- The part frames the display window and four keys on a servo drive's front, and hides the edges of the openings behind them.
- Datum: the middle of the row of keys, seen from the front.
- Keys: 8.2 x 6 mm, at x = ±5.1 and ±15.3; they travel 0.3 mm and must never catch. Their tops stand 1.5 mm above the surface on which the part is bonded.
- Window: 40 x 16 x 1 mm, centred 14 above the keys, bonded to the same surface.
- Room on the front: x = ±34.5, from 15 below the keys to 28.5 above, where a label begins. The cover's recess will be cut to suit.
- Load: fingertips only. Cabinet air up to 40 °C.
- 10,000 a year.

A flat frame with five openings could be cut from sheet, but the strips between the keys are narrow and their corners round. It is injection-moulded in flame-retardant ABS.

At 1 mm thick it lies flush with the window. The keys then stand 0.5 mm proud, and still 0.2 mm when pressed, so a finger feels them to the end of their travel.

Each key has 0.4 mm of play all round, in an opening of 9 x 6.8 mm. At a pitch of 10.2 mm this leaves strips of 1.2 mm between the keys. The window has 0.2 mm a side, as it doesn't move.

The outline is 60 x 37.5 mm with 2 mm corners. It ends just under the label and leaves a rim of almost 6 mm below the keys.

The model, in build123d:

```python
"""Bezel, seen from the front: x to the right, y up, z = 0 on its bonded back.

The origin is the middle of the outline, 9.5 above the middle of the row of keys.
BEZEL_AT, WINDOW_Z, BUTTON_Z and BUTTON_XS are places on the drive's front, from its lower left corner.
"""

from build123d import *

BEZEL = (60, 37.5)
BEZEL_AT = (36, 224.5)
BEZEL_T = 1
WINDOW, WINDOW_Z = (40, 16), 229
BUTTON = (8.2, 6)
BUTTON_Z = 215
BUTTON_PITCH = 10.2
BUTTON_HOLE = (BUTTON[0] + 0.8, BUTTON[1] + 0.8, 1.2)
BUTTON_XS = [BEZEL_AT[0] + (k - 1.5) * BUTTON_PITCH for k in range(4)]
CUT = Mode.SUBTRACT

with BuildPart() as part:
    with BuildSketch():
        RectangleRounded(*BEZEL, 2)
        with Locations((0, WINDOW_Z - BEZEL_AT[1])):
            RectangleRounded(WINDOW[0] + 0.4, WINDOW[1] + 0.4, 0.7, mode=CUT)
        with Locations(*[(x - BEZEL_AT[0], BUTTON_Z - BEZEL_AT[1]) for x in BUTTON_XS]):
            RectangleRounded(*BUTTON_HOLE, mode=CUT)
    extrude(amount=BEZEL_T)

result = part.part
```
